A lithium pack of 1.95 kg sits low in the stern of a sampling boat and is lifted out for charging or exchange. This part locates it. 200 a year.

Datum: below the pack's middle, on top of the rails; x runs along the boat.
- Two plastic rails, 10 mm wide, run lengthwise at y ±34. They have M4 inserts at x ±104.
- The pack is 190 x 76 x 65 mm and stands on a 2 mm foam pad of 186 x 72 mm.
- Two hook-and-loop straps, 20 mm wide, cross beneath at x ±55 in slots in the rails, and close over the pack.
- The hull's sides leave 47 mm to each side of the centreline.
- If the boat hits a pier it stops at 5 g, and the pack must not slide forward or aft.
- The bay is damp. Keep it light.

The straps hold the pack down, but in a collision they could let it slide. So the tray stops it at both ends: 5 g on 1.95 kg is 96 N.

I bend it from 1.5 mm 5052 aluminium sheet, which stands the damp bare. A tab 40 mm wide and 16 mm high is cut free from the floor at each end and bent up, with 0.5 mm of play to the pack. If all 96 N act at the tab's tip, 14.5 mm above the floor, the bend sees 92 MPa; 5052-H32 yields at about 190.

The floor runs on beside the tabs to 226 mm, which leaves room for the four M4 screws beyond the pack, where a driver reaches them. The long sides turn up 26 mm. They guide the pack in with 2.5 mm to spare on each side, and keep the thin floor straight along its length. Three windows of 44 x 40 mm take out weight under the pad.

The model, in build123d:

```python
"""Battery tray."""

from build123d import *

RAIL_Y = 34
TRAY_L, TRAY_W, TRAY_H, TRAY_T, TRAY_SCREW = 226, 84, 26, 1.5, 104
STOP_X, STOP_W, STOP_H, STOP_RELIEF = 97, 40, 16, 2  # a tab at each end of the tray holds the battery in a collision
SIDES = (1, -1)  # port, starboard


def plate(shape, thickness):
    """A flat piece, standing on z = 0."""
    with BuildPart(mode=Mode.PRIVATE) as flat:
        with BuildSketch():
            add(shape)
        extrude(amount=thickness)
    return flat.part


TRAY_HOLES = [(x, side * RAIL_Y) for x in (-TRAY_SCREW, TRAY_SCREW) for side in SIDES]


def tray_cutouts():
    with BuildSketch(mode=Mode.PRIVATE) as cutouts:
        with Locations(*TRAY_HOLES):
            Circle(2.25)
        with GridLocations(60, 0, 3, 1):
            RectangleRounded(44, 40, 8)
        with GridLocations(2 * (STOP_X - 4 * TRAY_T) + TRAY_L / 4, STOP_W + STOP_RELIEF, 2, 2):
            Rectangle(TRAY_L / 4, STOP_RELIEF)  # frees the two tabs
    return cutouts.sketch


def channel(plane, width, height):
    """The section of a tray whose two sides are bent up."""
    with BuildSketch(plane, mode=Mode.PRIVATE) as bent:
        for inset, mode in ((0, Mode.ADD), (TRAY_T, Mode.SUBTRACT)):
            with Locations((0, height)):
                RectangleRounded(width - 2 * inset, 2 * (height - inset), 2 * TRAY_T - inset, mode=mode)
        with Locations((0, 2 * height)):
            Rectangle(2 * width, 2 * height, mode=Mode.SUBTRACT)
    return bent.sketch


with BuildPart() as tray:
    extrude(channel(Plane.YZ, TRAY_W, TRAY_H), amount=TRAY_L / 2, both=True)
    Box(TRAY_L, STOP_W, 2 * TRAY_T, mode=Mode.SUBTRACT)
    extrude(channel(Plane.XZ, 2 * STOP_X, STOP_H), amount=STOP_W / 2, both=True)
    add(plate(tray_cutouts(), TRAY_T), mode=Mode.SUBTRACT)

result = tray.part
```
